The feed beam of a sewing machine travels just above the table on two upright bars that come up through slots. Between each bar's narrow top and the beam's flat underside belongs a seat that spreads the load.

Lengths along the travel are from the beam's front face; heights are from the table.
- Bar: 16 mm thick, from 1 to 51 mm, top at 4 mm.
- Beam: aluminium, 52 mm deep, underside at 10 mm, running across the bar.
- Rail blocks slide along the beam's front and pass over the bars' places, 4.5 mm ahead of the front face and down to 8 mm above the table.
- Two M6 screws pass from the beam down through the bar, at 20 and 32 mm, on the bar's middle.
- A person leaning on the beam's end puts 500 N on one seat.
- The table below must not be touched.

Each machine has two, which makes 300 a year.

The gap between bar and beam is 6 mm, so the seat is a flat piece of 6 mm 6061 plate, laser-cut with its holes. Nothing needs machining, since rolled plate is even enough for a clamped joint.

The bar offers the beam only 16 mm along its length. The cap widens that to 70 mm, so a beam loaded at its end bears on a broad foot and not on a narrow ridge. If all 500 N came at the cap's edge, 27 mm out from the bar, the plate would see 500 × 27 / 348 = 39 N/mm², which is low for this alloy.

Along the travel it is 58 mm long and projects 3 mm past the beam at front and rear. At the front that leaves 1.5 mm to the passing rail blocks, so it must not grow there. The two 6.6 mm holes let the long screws clamp beam, cap and bar together. The underside stays 4 mm above the table.

CAD program (FreeCAD, mm):

```python
"""Riser cap.

x runs along the travel from the beam's front face, y along the beam from the bar's middle,
z up from the beam's underside, which is 10 mm above the table.
"""

import FreeCAD as App
import Part
from FreeCAD import Vector

RISER_CAP_T = 6
RISER_CAP_HALF = 35
BEAM_W = 52
CLEAR = {3: 3.4, 4: 4.5, 5: 5.5, 6: 6.6, 8: 9, 10: 11, 16: 17.5}       # clearance holes

RISER_SCREWS = (20, 32)


def make_riser_cap():
    cap = Part.makeBox(BEAM_W + 6, 2 * RISER_CAP_HALF, RISER_CAP_T, Vector(-3, -RISER_CAP_HALF, -RISER_CAP_T))
    corners = [e for e in cap.Edges if e.BoundBox.ZLength > RISER_CAP_T / 2]
    cap = cap.makeFillet(3, corners)
    holes = [Part.makeCylinder(CLEAR[6] / 2, RISER_CAP_T + 2, Vector(x, 0, -RISER_CAP_T - 1)) for x in RISER_SCREWS]
    return cap.cut(holes)


result = make_riser_cap()
Part.show(result)
```
